- Gives screwed-on equipment a firm seat on the outside of a welded steel oil tank.
- The tank's walls are 4 mm thick at two places, with oil behind them, and 10 mm at two others. No screw may open a leak path.
- Equipment: two accumulator clamps (saddle 230 x 24 mm), an oil cooler (two feet, each 30 mm wide) and a return filter (foot 230 x 30 mm).
- All are held by two M8 screws 200 mm apart, which reach 13 to 14 mm beyond the foot.
- The heaviest load on one part is the cooler: about 13 kg with its liquids and fittings, its axis 68 mm from the seat.
- One part for all four places; 80 a year.

A thread cut in a 4 mm wall would be short and would weep. A bar welded to the outside gives the thread its own metal and leaves the wall whole.

The screws reach up to 14 mm past the foot, so 15 mm of thickness takes them without touching the tank. The holes can then be drilled and tapped right through, which is simpler than blind threads; the wall closes them behind.

At 230 x 30 mm the bar matches the longest foot and the widest one. Flat bar of 30 x 15 mm is a stock size, so the part is sawn, drilled twice at 200 mm centres and welded on before the tank is painted. S235 welds to the tank without trouble. The load hardly counts: the cooler's 13 kg at 68 mm put about 9 N m on a pad.

The part in CadQuery (millimetres):

```python
"""Tank pad."""

import cadquery as cq

STRAP_SCREWS = 100
PAD = 15

result = (
    cq.Workplane("XY")
    .box(230, 30, PAD, centered=(True, True, False))
    .translate((0, 0, -PAD))
    .faces(">Z")
    .workplane(origin=(0, 0, 0))
    .pushPoints([(-STRAP_SCREWS, 0), (STRAP_SCREWS, 0)])
    .hole(8)
)
```
